A removable tail deck carries the upper fin, and four screws hold it to the fuselage. You design the anchor for the front port screw, 60 a year.

Take the screw's point on the outer skin as datum, with x outboard along the skin and z outward. The seam between deck and fixed shell runs fore and aft at about x = 9.5. The deck lies inboard of it and the shell outboard. Both are 0.3 mm sheet and curve gently down to the side. The anchor stays on the shell when the deck comes off. The screw is a 2.2 x 6.5 tapping screw, driven from outside and undone at each ignition service.

Side load on the fin at 40 m/s can pull the screw with about 40 N. The place is hidden, but warm in the sun.

The anchor has to hang on the shell and reach under the deck, so it is a small bracket bonded inside the shell. It is 28 mm across the seam and 16 along it. It starts 7 mm inboard of the screw and ends 21 outboard, which leaves about 11 mm past the seam for glue.

Its top follows the curved inside of the hull, less a 0.12 mm glue line, so that deck and shell stay flush. That surface differs at each corner of the deck and would need its own mould; at 60 a year printing is the simpler way. ASA stands the heat under a sunlit skin.

The body is about 7.6 mm deep at the screw, more than the roughly 6 mm of thread that enters it. It is printed solid, with a 1.6 mm pilot hole, so the thread cuts into full material.

The part in FreeCAD (millimetres):

```python
"""Front deck lug port."""

import math

import FreeCAD as App
import Part
from FreeCAD import Vector

X, Y, Z = Vector(1, 0, 0), Vector(0, 1, 0), Vector(0, 0, 1)
SKIN = 0.3
BOND = 0.12  # glue line between a skin and its frames
SKIRT = 3  # a half body runs this far past its parting, which gives the rim its draft
HULL = [
    (0, 4, 334, 338, 342, 0.55, 0.55),
    (6, 21, 319, 338, 356, 0.55, 0.55),
    (25, 41, 301, 338, 373, 0.55, 0.55),
    (70, 64, 280, 339, 395, 0.58, 0.55),
    (130, 86, 258, 340, 422, 0.62, 0.55),
    (240, 120, 226, 343, 470, 0.68, 0.55),
    (385, 150, 204, 349, 512, 0.72, 0.55),
    (550, 167, 195, 357, 533, 0.72, 0.55),
    (720, 170, 196, 367, 537, 0.7, 0.55),
    (900, 166, 206, 380, 527, 0.66, 0.55),
    (1100, 157, 226, 395, 507, 0.6, 0.58),
    (1280, 142, 248, 405, 485, 0.55, 0.62),
    (1500, 110, 277, 400, 462, 0.55, 0.68),
    (1725, 70, 300, 380, 436, 0.7, 0.78),
]
TAIL = HULL[-1][0]
DECK_LINE = [(1345, 500), (1358, 466), (TAIL + 10, 424)]  # seam of the tail deck, which lifts off with the dorsal fin
DECK_SCREWS, DECK_MARGIN = {"Front": 1380, "Rear": 1685}, 9  # y, and inboard of the seam
PILOT = 1.6  # for 2.2 tapping screws


def faired(rows, share):
    """The row at a share of the way along smooth curves through the given rows."""
    steps = [math.hypot(b[0] - a[0], b[1] - a[1]) for a, b in zip(rows, rows[1:])]
    rates = [[(v - u) / h for u, v in zip(a, b)] for a, b, h in zip(rows, rows[1:], steps)]
    slopes = [rates[0], *([(p * h + q * g) / (g + h) for p, q in zip(a, b)] for a, b, g, h in zip(rates, rates[1:], steps, steps[1:])), rates[-1]]
    s, k = share * sum(steps), 0
    while k < len(steps) - 1 and s > steps[k]:
        s, k = s - steps[k], k + 1
    t, h = s / steps[k], steps[k]
    return [(1 + 2 * t) * (1 - t) ** 2 * a + t * (1 - t) ** 2 * h * p + t * t * (3 - 2 * t) * b + t * t * (t - 1) * h * q
            for a, b, p, q in zip(rows[k], rows[k + 1], slopes[k], slopes[k + 1])]


def solved(rising, value):
    """Where between 0 and 1 a rising function has this value."""
    low, high = 0, 1
    for _ in range(36):
        middle = (low + high) / 2
        low, high = (middle, high) if rising(middle) < value else (low, middle)
    return low


def bezier(poles, t):
    while len(poles) > 1:
        poles = [a + (b - a) * t for a, b in zip(poles, poles[1:])]
    return poles[0]


def arch(marks, share, inset):
    """Seven poles of a half section, foot to crown to foot, moved inward square to the body's surface."""
    (*points, full_a, full_b), before, after = marks(share), marks(max(share - 0.001, 0)), marks(min(share + 0.001, 1))
    across = (points[2] - points[0]).normalize()
    rise = points[1] - points[0]
    rise = (rise - across * rise.dot(across)).normalize()
    for k, out in enumerate((-across, rise, across)):
        run = after[k] - before[k]
        points[k] = points[k] - (out * run.y - Y * run.dot(out)).normalize() * inset
    if share in (0, 1):
        points = [Vector(p.x, points[1].y, p.z) for p in points]
    a, crown, b = points
    return [a, a + rise * (crown - a).dot(rise) * full_a, crown + across * (a - crown).dot(across) * full_a, crown,
            crown + across * (b - crown).dot(across) * full_b, b + rise * (crown - b).dot(rise) * full_b, b]


def arch_wire(p):
    lower, upper = Part.BezierCurve(), Part.BezierCurve()
    lower.setPoles(p[:4])
    upper.setPoles(p[3:])
    return Part.Wire([lower.toShape(), upper.toShape(), Part.makeLine(p[6], p[0])])


def half_body(marks, inset, count):
    shares = [0, *((1 - math.cos(math.pi * k / count)) * 0.4 + 0.2 * k / count for k in range(1, count)), 1]
    return Part.makeLoft([arch_wire(arch(marks, share, inset)) for share in shares], True, False, False, 8)


def hull_marks(share):
    y, half, belly, widest, back, *fullness = faired(HULL, share)
    return [Vector(-SKIRT, y, belly), Vector(half, y, widest), Vector(-SKIRT, y, back), *fullness]


def hull_arch(y, inset=0):
    return arch(hull_marks, solved(lambda share: arch(hull_marks, share, inset)[3].y, y), inset)


def hull_point(y, z, inset=0):
    """The point of the port side at this station and height."""
    poles = hull_arch(y, inset)
    quarter = poles[:4] if z < poles[3].z else poles[3:]
    heights = [p.z for p in quarter]
    return Vector(bezier(quarter, solved(lambda t: bezier(heights, t), z)).x, y, z)


def hull(inset=0):
    return half_body(hull_marks, inset, 40)


def hit(solid, start, way):
    """Where a line first meets a solid, and the outward direction there."""
    inside = Part.makeLine(start, start + way * 1000).common(solid)
    point = min((v.Point for v in inside.Vertexes), key=lambda p: (p - start).Length)
    face = min(solid.Faces, key=lambda f: f.distToShape(Part.Vertex(point))[0])
    normal = face.normalAt(*face.Surface.parameter(point))
    return point, normal if normal.dot(way) < 0 else -normal


def pad_plane(solid, start, way, toward):
    """A plane that touches a skin, its x pointing as nearly as it can along toward."""
    point, normal = hit(solid, start, way)
    along = (toward - normal * toward.dot(normal)).normalize()
    return App.Placement(point, App.Rotation(along, normal.cross(along), normal, "ZXY"))


def deck_seat(end):
    (y0, z0), (y1, z1), y = *DECK_LINE[1:], DECK_SCREWS[end]
    seam = hull_point(y, z0 + (z1 - z0) * (y - y0) / (y1 - y0))
    return pad_plane(hull(), Vector(seam.x - DECK_MARGIN, y, 700), -Z, X)


def make_deck_lug(end):
    """Bonded inside the shell, it reaches up under the tail deck and takes one of its screws."""
    lug = Part.makeBox(28, 16, 10, Vector(-7, -8, -8))
    lug = lug.makeFillet(3, [e for e in lug.Edges if e.BoundBox.ZLength > 9])
    lug = lug.cut(Part.makeCylinder(PILOT / 2, 12, Vector(0, 0, -9)))
    inner = hull(SKIN + BOND)
    inner.Placement = deck_seat(end).inverse()
    return lug.common(inner)


result = make_deck_lug("Front")
Part.show(result)
```
